Block that takes the pipes and carries filter, valve and diaphragm of a compressed-air regulator. Sizes in mm, heights from the port axis.
- Ports: G1/4, 12.5 deep, end faces 40 apart; fittings may fill 12.
- Bowl: M36x1.5 from -25 up, sealing in a 33.6 bore below -9.2.
- Valve: 6.5 seat at -7.5, 2.9 stem above it, M14x1 retainer landing at -14.5.
- Bonnet: M36x1.5, landing at +23. Diaphragm: 34 wide, seated at +13, over a 27 chamber, floor at +9.5.
- Front: G1/8 gauge for outlet pressure.
- Covers, glued on front and rear: four 2.3 pegs each, 2.5 long, on a 20 square about the middle of the face.
- Outlet face: 14x1.5 O-ring against the next block.
- Two clamps, 15.5 to 19 before and behind the axis, windows narrowing outwards from 5.7 to 3.3; M2.5 screws 2.6 from the joint, 7.7 above the axis in front, below it behind.
- 750 l/min of free air at 6 bar; wet air, 5 to 45 °C; 16 bar throughout.
- At most four side slides; 20,000 yearly.

A fitting may fill the port for 12 mm, so the air has to leave behind the thread. A slot from 12.5 to 15 mm deep breaks into a 6 mm window down to the bowl, with about 24 mm² open. A 6 mm cross bore, 28 mm², leads from the valve to the outlet. Two 2 mm holes take outlet pressure to the diaphragm and the gauge.

At 20,000 a year a die-casting tool pays, where milling from bar would mean long cutting. I use zinc, with front, rear and both ports on the four slides. Pockets 14 mm deep keep the walls even. Sealing faces carry 0.4 mm of stock; they, the threads and the seats are machined.

The bowl pulls on its thread with 887 mm² x 1.6 MPa = 1,420 N. Lugs 3 mm thick at the root and 1.5 mm at the tip fit the clamps' windows. The joint's recess is 1.2 mm deep, which squeezes the 1.5 mm ring by 20%. A cone leads the valve stem into its 3 mm guide.

CAD program (CadQuery, mm):

```python
"""Regulator body."""

import math
import cadquery as cq

DIE_DRAFT = 2
GLAND = 1.2  # room for a 1.5 cord
WIDTH, BLOCK_H, CORNER_R, EDGE, STOCK = 40, 25, 1.5, 0.8, 0.4
RECESS_W, RECESS_H, RECESS_DEPTH = 7, 21, 5
LUG_ROOT, LUG_TIP, LUG_HEIGHT = (3, 10), (1.5, 7.5), 4.5  # root and tip: thick, long
POCKET_W, POCKET_H, POCKET_DEPTH, PORT_TUBE_D = 29.5, 14.4, 14, 17
PORT, PORT_DEPTH, PORT_DRILL, PORT_DRILL_DEPTH = (13.157, 1.337), 12.5, 11.8, 15  # G1/4, ISO 228 and ISO 1179
COLLAR_D, COLLAR_END_Z = 40, -25
COLLAR_THREAD, COLLAR_CORE, RELIEF_D, RELIEF_W = (36, 1.5), 34.4, 36.4, 2.5  # for bowl and bonnet
BOWL_RELIEF_Z, BOWL_BORE, CEILING_Z = -16.5, 33.6, -9.2
JOINT_RECESS = 16.8
CLAMP_SCREW = (2.5, 0.45)
SCREW_AT = (2.6, 7.7)
SCREW_DEPTH = 5.5
SCREW_DRILL_DEPTH = 6.5
PEG_HOLE = 2.5
PEG_PITCH = 20
PEG_HOLE_DEPTH = 3
TOP_Z, BONNET_RELIEF_Z = 23, 14
DIAPHRAGM_Z = 13
CHAMBER_D = 27
CHAMBER_Z = 9.5
VALVE_TUBE_D, VALVE_TUBE_Z, VALVE_BORE, VALVE_THREAD, VALVE_TAP_Z = 17.4, -14.5, 13, (14, 1), -9
SEAT_D, SEAT_Z, RISER_Z, GUIDE_Z, CROSS_D, GUIDE_D = 6.5, -7.5, 1.5, 4, 6, 3  # a cone leads the stem from the riser into its guide
SLOT_D, SLOT_REACH, SLOT_W = 11.5, 4.2, PORT_DRILL_DEPTH - PORT_DEPTH  # behind the inlet's thread, where no fitting covers it
WINDOW_D, WINDOW_AT, WINDOW_Z, WINDOW_WALL = 6, (PORT_DEPTH + SLOT_W / 2 - WIDTH / 2, 10.2), 6, 1.8  # from the slot down to the bowl
BLEED_D, BLEED_X = 2, 6.3  # bore of the sensing hole and of the gauge's; the sensing hole's distance from the valve's axis
GAUGE_PORT, GAUGE_DEPTH, GAUGE_DRILL, GAUGE_DRILL_DEPTH, GAUGE_CORE_DEPTH, GAUGE_SEAT = (9.728, 0.907), 8.5, 8.8, 10.5, 14.5, 15  # G1/8
HALF = WIDTH / 2
INLET = cq.Plane((-HALF, 0, 0), (0, 1, 0), (-1, 0, 0))
OUTLET = cq.Plane((HALF, 0, 0), (0, 1, 0), (1, 0, 0))
FRONT = cq.Plane((0, -HALF, 0), (1, 0, 0), (0, -1, 0))
REAR = cq.Plane((0, HALF, 0), (1, 0, 0), (0, 1, 0))


def lean(height, angle):
    """What draft takes off a diameter over that height."""
    return 2 * abs(height) * math.tan(math.radians(angle))


def turned(*outline):
    """Revolves corners (diameter, z) about the z axis."""
    return (
        cq.Workplane("XZ")
        .polyline([(d / 2, z) for d, z in outline])
        .close()
        .revolve(360, (0, 0, 0), (0, 1, 0))
    )


def rod(d, start, end, draft=0, at=cq.Location()):
    """A cylinder along the z axis of at, of diameter d at start and narrowing towards end."""
    solid = turned((0, start), (d, start), (d - lean(end - start, draft), end), (0, end))
    return cq.Workplane(obj=solid.val().moved(at))


def drilled(face, d, depth, spots=((0, 0),), floor=0):
    """Holes into a face, or into a floor that deep below it."""
    return cq.Workplane(face).workplane(offset=-floor).pushPoints(spots).circle(d / 2).extrude(-depth)


def sunk(face, width, height, radius, depth, draft):
    """A rounded rectangle sunk into a face, narrowing with depth."""
    less = lean(depth, draft)
    mouth = cq.Sketch().rect(width, height).vertices().fillet(radius)
    bottom = cq.Sketch().rect(width - less, height - less).vertices().fillet(radius - less / 2)
    return (
        cq.Workplane(face)
        .placeSketch(mouth, bottom.moved(cq.Location(cq.Vector(0, 0, -depth))))
        .loft(ruled=True)
    )


def lug(face, side):
    (root_thick, root_long), (tip_thick, tip_long) = LUG_ROOT, LUG_TIP
    return (
        cq.Workplane(face)
        .workplane(offset=-RECESS_DEPTH)
        .moveTo(side * (HALF + (STOCK - root_thick) / 2), 0)
        .rect(root_thick + STOCK, root_long)
        .workplane(offset=LUG_HEIGHT)
        .moveTo(side * (HALF + (STOCK - tip_thick) / 2), 0)
        .rect(tip_thick + STOCK, tip_long)
        .loft(ruled=True)
    )


SCREW_SPOTS = [(HALF - SCREW_AT[0], SCREW_AT[1])]
PEG_SPOTS = [(x * PEG_PITCH / 2, y * PEG_PITCH / 2) for x in (-1, 1) for y in (-1, 1)]

# block, clamp recesses and lugs, pockets
body = (
    cq.Workplane("XY")
    .box(WIDTH + 2 * STOCK, WIDTH, BLOCK_H)
    .edges("|Z")
    .fillet(CORNER_R)
    .faces(">Z")
    .edges()
    .chamfer(EDGE)
)
for face in (FRONT, REAR):
    recess = sunk(face, 2 * RECESS_W, RECESS_H, 0.8, RECESS_DEPTH, DIE_DRAFT)
    for side in (-1, 1):
        body = body.cut(recess.translate((side * HALF, 0, 0)))
    body = body.cut(sunk(face, POCKET_W, POCKET_H, 1, POCKET_DEPTH, 1))
    for side in (-1, 1):
        body = body.union(lug(face, side))
body = body.intersect(cq.Workplane("XY").box(WIDTH, 2 * WIDTH, 2 * WIDTH))

# collars and port tube
body = (
    body.union(rod(COLLAR_D - 0.1, -BLOCK_H / 2, COLLAR_END_Z, 1))
    .union(rod(COLLAR_D - 0.1, BLOCK_H / 2 - EDGE, TOP_Z, 1))
    .union(cq.Workplane("YZ").circle(PORT_TUBE_D / 2).extrude(HALF, both=True))
)

# gauge seat
gauge_w, gauge_h, gauge_lean = GAUGE_SEAT - 4, POCKET_H + 1, lean(POCKET_DEPTH, 1)
body = body.union(rod(GAUGE_SEAT, 0, -POCKET_DEPTH, -1, at=FRONT.location)).union(
    cq.Workplane(FRONT)
    .rect(gauge_w, gauge_h)
    .workplane(offset=-POCKET_DEPTH)
    .rect(gauge_w + gauge_lean, gauge_h + gauge_lean)
    .loft(ruled=True)
)

# walls round the valve chamber and the window, where these pass the pockets
window_x, window_y = WINDOW_AT
wall_r = WINDOW_D / 2 + WINDOW_WALL
wall_foot = wall_r + lean(WINDOW_D, DIE_DRAFT) / 2
body = body.union(cq.Workplane("XY").circle(VALVE_TUBE_D / 2).extrude(POCKET_H / 2, both=True)).union(
    cq.Workplane("XY")
    .moveTo(window_x - wall_foot, window_y - WINDOW_D)
    .lineTo(window_x - wall_r, window_y)
    .threePointArc((window_x, window_y + wall_r), (window_x + wall_r, window_y))
    .lineTo(window_x + wall_foot, window_y - WINDOW_D)
    .close()
    .extrude(POCKET_H / 2, both=True)
)

# bowl seat, with the valve tube standing in it
relief_top = BOWL_RELIEF_Z + RELIEF_W
body = body.cut(
    turned(
        (0, COLLAR_END_Z), (COLLAR_THREAD[0], COLLAR_END_Z), (COLLAR_THREAD[0], BOWL_RELIEF_Z),
        (RELIEF_D, BOWL_RELIEF_Z), (RELIEF_D, relief_top), (COLLAR_CORE, relief_top),
        (BOWL_BORE, relief_top + 0.8), (BOWL_BORE, CEILING_Z), (0, CEILING_Z),
    )
).union(rod(VALVE_TUBE_D + 0.2, CEILING_Z, VALVE_TUBE_Z, 2.5))

# bonnet seat and diaphragm chamber
relief_top = BONNET_RELIEF_Z + RELIEF_W
body = body.cut(
    turned(
        (0, TOP_Z), (COLLAR_THREAD[0], TOP_Z), (COLLAR_THREAD[0], relief_top), (RELIEF_D, relief_top),
        (RELIEF_D, BONNET_RELIEF_Z), (COLLAR_CORE, BONNET_RELIEF_Z), (COLLAR_CORE, DIAPHRAGM_Z), (0, DIAPHRAGM_Z),
    )
).cut(rod(CHAMBER_D, DIAPHRAGM_Z, CHAMBER_Z, 3).faces("<Z").edges().fillet(1))

# valve bores, stem lead-in and window
for d, z in ((VALVE_THREAD[0], VALVE_TAP_Z), (VALVE_BORE, SEAT_Z), (SEAT_D, RISER_Z), (GUIDE_D, TOP_Z)):
    body = body.cut(rod(d, VALVE_TUBE_Z, z))
riser_end_d = SEAT_D - 0.4 - lean(RISER_Z - SEAT_Z + STOCK, DIE_DRAFT)
body = body.cut(rod(riser_end_d, RISER_Z, GUIDE_Z, 30))
body = body.cut(rod(WINDOW_D, CEILING_Z, WINDOW_Z, DIE_DRAFT).translate((window_x, window_y, 0)))

# ports
for face in (INLET, OUTLET):
    body = body.cut(drilled(face, PORT_DRILL, PORT_DRILL_DEPTH)).cut(drilled(face, PORT[0], PORT_DEPTH))
body = body.cut(drilled(OUTLET, CROSS_D, HALF)).cut(drilled(OUTLET, JOINT_RECESS, GLAND))
body = body.cut(
    cq.Workplane("YZ")
    .workplane(offset=PORT_DEPTH - HALF)
    .center(SLOT_REACH / 2, 0)
    .slot2D(SLOT_REACH + SLOT_D, SLOT_D)
    .extrude(SLOT_W)
)

# fixing holes
for face in (FRONT, REAR):
    body = (
        body.cut(drilled(face, PEG_HOLE, PEG_HOLE_DEPTH, PEG_SPOTS))
        .cut(drilled(face, CLAMP_SCREW[0] - CLAMP_SCREW[1], SCREW_DRILL_DEPTH, SCREW_SPOTS, RECESS_DEPTH))
        .cut(drilled(face, CLAMP_SCREW[0], SCREW_DEPTH, SCREW_SPOTS, RECESS_DEPTH))
    )

# sensing hole and gauge port
body = body.cut(rod(BLEED_D, TOP_Z, 0).translate((BLEED_X, 0, 0)))
body = body.cut(rod(2 * BLEED_D, STOCK, -GAUGE_CORE_DEPTH, 1.5, at=FRONT.location))
for d, depth in ((GAUGE_PORT[0], GAUGE_DEPTH), (GAUGE_DRILL, GAUGE_DRILL_DEPTH), (BLEED_D, HALF)):
    body = body.cut(drilled(FRONT, d, depth))

result = body
```
